A hobby servo needs a bottom cover that also holds its circuit board still under engine vibration. Datum: middle of the servo's underside, z up, x toward the motor end.
- Housing above: seam at z 2, outline 40.58 x 19.98 with 1 mm corners; its recess, 38.9 x 18.3, runs from the seam to a ledge at z 2.9.
- Board, 0.8 thick and 18.14 wide, its corners cut away to 2.55 from the screw axes, must be pressed up against that ledge; solder tails hang down to z 1.3.
- Four 2 mm screws on 35.2 x 14.6 come from below; heads 3.5 x 1.3, seated at z 1.5, must not stand proud.
- Rubber lead grommet at the -x end, centred on z 2.5: neck 5.6 wide and squeezed to 3 high in a wall of about 1.1; inner wings 7.2 x 3 x 1.
- 300,000 a year.

The cover has only 2 mm of height, so the floor is 0.8 mm thick and clears the solder tails by 0.5 mm. It is injection moulded in PBT-GF30, which is stiff enough at that thickness.

Six pointed ribs, 0.5 mm wide at the foot, rise to z 2.3 from notches 0.3 mm deep in the rim. The board's underside lies at 2.1 when it touches the ledge, so each rib bites by 0.2 mm on a board of nominal thickness. But 0.8 mm boards commonly vary by 0.1 mm either way, which puts the underside anywhere from 2.2 to 2.0, so the bite is 0.1 to 0.3 mm. Blunt ribs up to z 2.14 would stay 0.06 mm clear of a 0.7 mm board and not press it at all; a 0.9 mm board lies on the rim and would leave them no room to crush. Here the notches take what is crushed. The thinnest boards still have to be tested for rattle, and the thickest for a closed seam.

The corners are sunk 1.5 mm, which puts the screw heads 0.2 mm inside the underside. Sleeves round the screws rise to z 2.9, so there is 1.4 mm of plastic under each head. The same sleeves fit the housing's recess with 0.08 mm of play a side and locate the cover.

A notch takes the lower part of the grommet's neck. The wings lie behind the wall in the hollow, which is 9.2 mm wide there and reaches 0.2 mm below them. All inner features lie in the core, so the mould has no slides.

The model, in CadQuery:

```python
"""Bottom case."""

from math import radians, tan
import cadquery as cq

CASE_L, CASE_W, CASE_R = 40.2, 19.6, 0.8  # at the upper seam; draft widens it toward the bottom
DRAFT = 0.5
LOWER_SEAM, UPPER_SEAM = 2, 23.8
FLARE = (UPPER_SEAM - LOWER_SEAM) * tan(radians(DRAFT))
FOOT_L, FOOT_W, FOOT_R = CASE_L + 2 * FLARE, CASE_W + 2 * FLARE, CASE_R + FLARE
EDGE_R = 0.5
BOTTOM_EDGE = 0.9
THIN_WALL = 0.8
FIT = 0.08
FLOOR_Z, BOARD_Z, BOARD_T = THIN_WALL, 2.1, 0.8
REBATE_Z = BOARD_Z + BOARD_T
REBATE_L, REBATE_W = 38.9, 18.3  # takes the board and the bottom case's corner sleeves
NIB_X, NIB_W, NIB_BITE = (-8, 2, 12), 0.5, 0.2  # pointed crush ribs that press the board to its ledge; the bite varies by 0.1 with the board
NIB_NOTCH = (1, 0.3)  # width and depth of the notches in the rim where the ribs stand, with room for what is crushed
BAY_L, BAY_W = 38.45, 17.65  # motor and amplifier bay at its mouth
INSIDE_R = 0.3
SCREW_GRID = (35.2, 14.6)
SCREW_Z, NOTCH_R = 1.5, 1.9
SLEEVE_R = 2.4  # round the screws at the board's level
SCREW_CLEAR = 2.2
BOARD_L, BOARD_W = REBATE_L - 2 * FIT, REBATE_W - 2 * FIT
LEAD_Z = 2.5
GROMMET_NOTCH = (5.6, 3)
GROMMET_WINGS = (7.2, 3)
GROMMET_FLANGE_T = 1
GROMMET_NECK_L = (FOOT_L - BAY_L) / 2 + FIT


def level(z):
    return cq.Workplane("XY", origin=(0, 0, z))


def corner_blocks(radius, z, height):
    """Four blocks that reach from a radius inside each case screw out past the corner."""
    size = 8
    return (
        level(z)
        .rarray(SCREW_GRID[0] + size - 2 * radius, SCREW_GRID[1] + size - 2 * radius, 2, 2)
        .rect(size, size)
        .extrude(height)
        .edges("|Z")
        .fillet(radius)
    )


def room(length, width, post, z, height):
    """The inside of the case between its four corner posts."""
    return level(z).rect(length, width).extrude(height).cut(corner_blocks(post, z, height))


case = (
    level(0)
    .rect(FOOT_L, FOOT_W)
    .extrude(LOWER_SEAM)
    .edges("|Z")
    .fillet(FOOT_R)
    .faces("<Z")
    .edges()
    .chamfer(BOTTOM_EDGE)
)

# Corner sleeves locate the cover and rise to the housing's corner posts; pointed crush ribs in the rim's notches clamp the board
sleeves = (
    level(LOWER_SEAM)
    .rect(BOARD_L, BOARD_W)
    .extrude(REBATE_Z - LOWER_SEAM)
    .edges("|Z")
    .fillet(EDGE_R)
    .intersect(corner_blocks(SLEEVE_R, LOWER_SEAM, REBATE_Z - LOWER_SEAM))
)
case = case.union(sleeves)
nib_y, nib_l, nib_foot = (BAY_W + BOARD_W) / 4, (BOARD_W - BAY_W) / 2, LOWER_SEAM - NIB_NOTCH[1]
nibs = [(x, side * nib_y) for x in NIB_X for side in (-1, 1)]
case = case.cut(level(nib_foot).pushPoints(nibs).rect(NIB_NOTCH[0], nib_l).extrude(NIB_NOTCH[1]))
for x, y in nibs:
    rib = (
        cq.Workplane("XZ", origin=(x, y, nib_foot))
        .polyline([(-NIB_W / 2, 0), (NIB_W / 2, 0), (0, BOARD_Z + NIB_BITE - nib_foot)])
        .close()
        .extrude(nib_l / 2, both=True)
    )
    case = case.union(rib)
hollow = (
    room(BAY_L, BAY_W, NOTCH_R + THIN_WALL, FLOOR_Z, LOWER_SEAM - FLOOR_Z)
    .faces("<Z")
    .edges()
    .fillet(INSIDE_R)
)
case = case.cut(hollow)

# Sunk corners for the screw heads
case = case.cut(corner_blocks(NOTCH_R, 0, SCREW_Z))
case = case.cut(
    level(SCREW_Z).rarray(*SCREW_GRID, 2, 2).circle(SCREW_CLEAR / 2).extrude(REBATE_Z - SCREW_Z)
)

# Notch for the grommet's neck; the second box marks the wings' room, which the hollow already gives
case = case.cut(
    cq.Workplane("XY", origin=(-FOOT_L / 2, 0, LEAD_Z)).box(2 * GROMMET_NECK_L, *GROMMET_NOTCH)
)
case = case.cut(
    cq.Workplane("XY", origin=(GROMMET_NECK_L + GROMMET_FLANGE_T - FOOT_L / 2, 0, LEAD_Z))
    .box(2 * GROMMET_FLANGE_T, GROMMET_WINGS[0] + 2 * FIT, GROMMET_WINGS[1])
)

result = case
```
